Two identical members stand across the inside of a small rover's body and tie its floor to its side walls; eight are needed a year. Taking the floor's top and the body's centreline as datum, the walls are 360 mm apart, each with one M4 screw 47 mm up. Four M4 screws come up through the floor at 46.5 and 139.5 mm either side of the centre. An electronics deck, or a stiff flat bridge, lies on the member 80 mm up, held by M4 screws 139.5 mm either side; the bridge has two more at 172 mm. It also carries a post at the centre, clamped by an M5 screw that reaches 13 mm into the member. Through the bridge's ends the member takes a fore-and-aft push of 570 N, which acts 24 mm above its top. Weight matters.

All the screws enter through the edges, so the member is a plate on edge, thick enough for M5 threads: 360 x 80 x 12 mm, milled from 6061.

Four windows of 72 x 52 mm take away half its weight. They leave 14 mm rails at top and bottom, which hold the M4 threads, 9.5 mm deep. The M5 thread is 14.5 mm deep, more than a rail has, so a 24 mm post stays solid at the centre.

The end posts are 16 mm wide and take the wall screws lengthwise. Each passes half the push, 285 N, down to a screw 57 mm below its line: 16 N m on a 16 x 12 mm section, or about 42 MPa. The windows' 7 mm corners suit an ordinary end mill. The same hole pattern serves deck and bridge, so one piece does for both places.

The model, in CadQuery:

```python
"""Cross member, drawn lying flat: x runs across the rover from its centreline, y is height, and the floor's top is at y = -23."""

import cadquery as cq

PITCH = {2: 0.4, 2.5: 0.45, 3: 0.5, 4: 0.7, 5: 0.8, 6: 1}
HALF_W = 200
BELLY = -31
SIDE_T = 20
FLOOR_T = 8
SIDE_IN = HALF_W - SIDE_T
FLOOR_TOP = BELLY + FLOOR_T
ROW = 46.5
NODE_Z = 24
WINDOW_R = 7
CROSS_T = 12
CROSS_TOP = 57
CROSS_RAIL = 14
CROSS_WINDOWS, CROSS_WINDOW_W = (-128, -48, 48, 128), 72
CROSS_SCREW_X = [k * ROW for k in (-3, -1, 1, 3)]
DECK_SCREW_X = 3 * ROW
BRIDGE_SCREWS = [(s * x, 0) for s in (-1, 1) for x in (DECK_SCREW_X, 172)]
POST_THREAD = 14.5
POST_L = CROSS_TOP - FLOOR_TOP


def facing(point, way):
    """A place whose z axis points along way."""
    return cq.Workplane(cq.Plane(origin=point, normal=way))


def drill_depth(d, thread):
    return thread + 2.5 * PITCH[d]


def tapped(body, point, way, d, thread):
    """A tapped hole, drilled 2.5 pitches deeper than its thread."""
    major = facing(point, way).circle(d / 2).extrude(-thread)
    drill = facing(point, way).circle((d - PITCH[d]) / 2).extrude(-drill_depth(d, thread))
    return body.cut(major).cut(drill)


def edge_taps(body, holes):
    for point, way, thread in holes:
        body = tapped(body, point, way, 4, thread)
    return body


def cross_windows():
    return (
        cq.Workplane("XY")
        .pushPoints([(x, (FLOOR_TOP + CROSS_TOP) / 2) for x in CROSS_WINDOWS])
        .rect(CROSS_WINDOW_W, POST_L - 2 * CROSS_RAIL)
        .extrude(CROSS_T, both=True)
        .edges("|Z")
        .fillet(WINDOW_R)
    )


def cross_edge_holes():
    return ([((x, FLOOR_TOP, 0), (0, -1, 0), 9.5) for x in CROSS_SCREW_X] + [((s * SIDE_IN, NODE_Z, 0), (s, 0, 0), 11.5) for s in (-1, 1)]
            + [((x, CROSS_TOP, 0), (0, 1, 0), 9.5) for x, _ in BRIDGE_SCREWS])


member = (
    cq.Workplane("XY", origin=(0, (FLOOR_TOP + CROSS_TOP) / 2, 0))
    .box(2 * SIDE_IN, POST_L, CROSS_T)
    .cut(cross_windows())
)
member = edge_taps(member, cross_edge_holes())
member = tapped(member, (0, CROSS_TOP, 0), (0, 1, 0), 5, POST_THREAD)

result = member
```
